This is the dark window in a toy robot's head. Two white lamps behind it shine through as eyes; unlit, they should hardly show.

Datum: the head's vertical axis at its lower edge; x sideways, z up, in mm.

- Head radius: 29.3 at z 0, 28.1 at 8, 24.6 at 18, 21.4 at 23, 16.7 at 28. Wall 1.5.
- Opening, half outline (x, z): (0, 24.8), (3, 26), (6.8, 27), (12, 25.6), (16, 22.3), (18.6, 18.3), (19.8, 13.8), (18.6, 9.6), (14, 6.6), (7, 5.3), (0, 5.1).
- A bevel round the opening ends 0.85 below the head's surface.
- The lamp box's curved rim lies 2.8 below that surface.
- The lens goes in from inside the head, and must not come out forwards.
- Yearly need: 300,000.

The lens must pass white light, hide the lamps and survive a child, so I mould it in smoked PC. Clear acrylic would pass the light as well, but it cracks more easily when knocked.

The front follows the head's curve 0.85 mm below its surface, exactly where the bevel ends, so the lens is sunk and offers no edge to pull. The back lies 2.75 mm deep, 0.05 clear of the lamp box. That leaves 1.9 mm of thickness and hardly a gap for light to leak sideways. The outline is about 0.1 mm smaller than the opening.

Two flanges keep it in: a wide one at the chin and a narrow one at the brow. Seen from the front, the first reaches about 1.2 mm behind the head's wall and the second about 1 mm; both are 1.2 mm thick. They start 0.03 mm behind the wall, which leaves a film for cement. A push from inside bears on the flanges, so the lens can't leave forwards even if the cement fails.

The model, in build123d:

```python
"""Face lens.

The origin is the robot's, on the floor: the head's axis stands at y 3.3, its lower edge lies at z 57, and -y is forward.
The egg is the outer shape of the robot's body and head in one.
"""

import math
from functools import cache
from build123d import *

WALL = 1.5
DRAFT = 0.6  # polished tools
AXIS_Y = 3.3  # the axis of the egg, and so of the head
EGG = ((14.2, 4.5), (20.8, 10), (24.2, 15), (26.3, 20), (28.6, 30), (29.5, 40), (29.7, 48), (29.3, 57),
       (28.1, 65), (24.6, 75), (21.4, 80), (16.7, 85), (9.2, 89), (0, 90.4))  # radius, height
REACH = 34  # a cutter that runs out of the egg from its axis
FACE = ((0, 81.8), (3, 83), (6.8, 84), (12, 82.6), (16, 79.3), (18.6, 75.3), (19.8, 70.8), (18.6, 66.6), (14, 63.6),
        (7, 62.3), (0, 62.1))  # half of the outline: x, z
FACE_Z, LENS_DEPTH, LENS_BACK, LENS_Y = 72, 0.85, 2.75, -8.6


def polar(r, angle, about=(0, 0)):
    return about[0] + r * math.cos(math.radians(angle)), about[1] + r * math.sin(math.radians(angle))


def across(way, at):
    """The sketch plane square to an axis; its x and y are the two other coordinates, in their order."""
    return {"x": Plane.YZ.offset(at), "y": Plane.XZ.offset(-at), "z": Plane.XY.offset(at)}[way]


def bar(way, a, b, start, end, r=0, draft=DRAFT):
    """A block with the spans a and b at start, which narrows by its draft toward end; r rounds its long edges."""
    with BuildPart() as block:
        for at in (start, end):
            less = abs(at - start) * math.tan(math.radians(draft))
            w, h = abs(a[1] - a[0]) - 2 * less, abs(b[1] - b[0]) - 2 * less
            with BuildSketch(across(way, at)), Locations((sum(a) / 2, sum(b) / 2)):
                RectangleRounded(w, h, r - less) if r else Rectangle(w, h)
        loft(ruled=True)
    return block.part


def straight(way, outline, start, end):
    with BuildPart() as prism:
        with BuildSketch(across(way, start)):
            add(outline)
        extrude(amount=abs(end - start), dir=across(way, end).origin - across(way, start).origin)
    return prism.part


def both(half):
    return -half, half


def turned(points, inset, tangents=None, side=0):
    """A smooth body about the egg's axis, inset under the profile through points; with a side, its front (-1) or rear half."""
    line = Edge.make_spline([Vector(p) for p in points], tangents, scale=False)
    steps, seam = 2 * len(points), 90 - 90 * side if side else 52
    under = [line @ (k / steps) + (line % (k / steps)).rotate(Axis.Z, 90) * inset for k in range(steps + 1)]
    with BuildPart() as body:
        with BuildSketch(Plane((0, AXIS_Y, 0), x_dir=(*polar(1, seam), 0), z_dir=(*polar(1, seam - 90), 0))):
            with BuildLine():
                Spline(*under, tangents=(line % 0, line % 1), tangent_scalars=(1, 1))
                Polyline(under[-1], *([(0, under[-1].Y)] if points[-1][0] else []), (0, under[0].Y), under[0])
            make_face()
        revolve(axis=Axis((0, AXIS_Y, 0), (0, 0, 1)), revolution_arc=180 if side else 360)
    return body.part


@cache
def egg(inset=0, side=0):
    return turned(EGG, inset, [Vector(0.8, 0.6), Vector(-1, 0)], side)


def face_points(more):
    wide, high, low = max(x for x, _ in FACE), max(z for _, z in FACE) - FACE_Z, FACE_Z - FACE[-1][1]
    return [(x * (1 + more / wide), z + (z - FACE_Z) * more / (high if z > FACE_Z else low)) for x, z in FACE]


def face_outline(half):
    with BuildSketch() as outline:
        with BuildLine():
            Spline(*half, *[(-x, z) for x, z in half[-2::-1]], tangents=((0.95, 0.3), (0.95, -0.3)), tangent_scalars=(1, 1))
        make_face()
    return outline.sketch


def face_zone(more=0, start=-3):
    """The face's outline, larger by more, drawn forward."""
    return straight("y", face_outline(face_points(more)), start, -REACH - 20)


with BuildPart() as lens:
    add(face_zone(-0.1, LENS_Y) & egg(LENS_DEPTH))
    # Flanges behind the chin and the brow
    for x, z in ((16, (58, 68)), (5, (80, 90))):
        add(face_zone(1.2) & bar("y", both(x), z, 0, -REACH, draft=0) & egg(WALL + 0.03))
    add(egg(LENS_BACK), mode=Mode.SUBTRACT)

result = lens.part
```
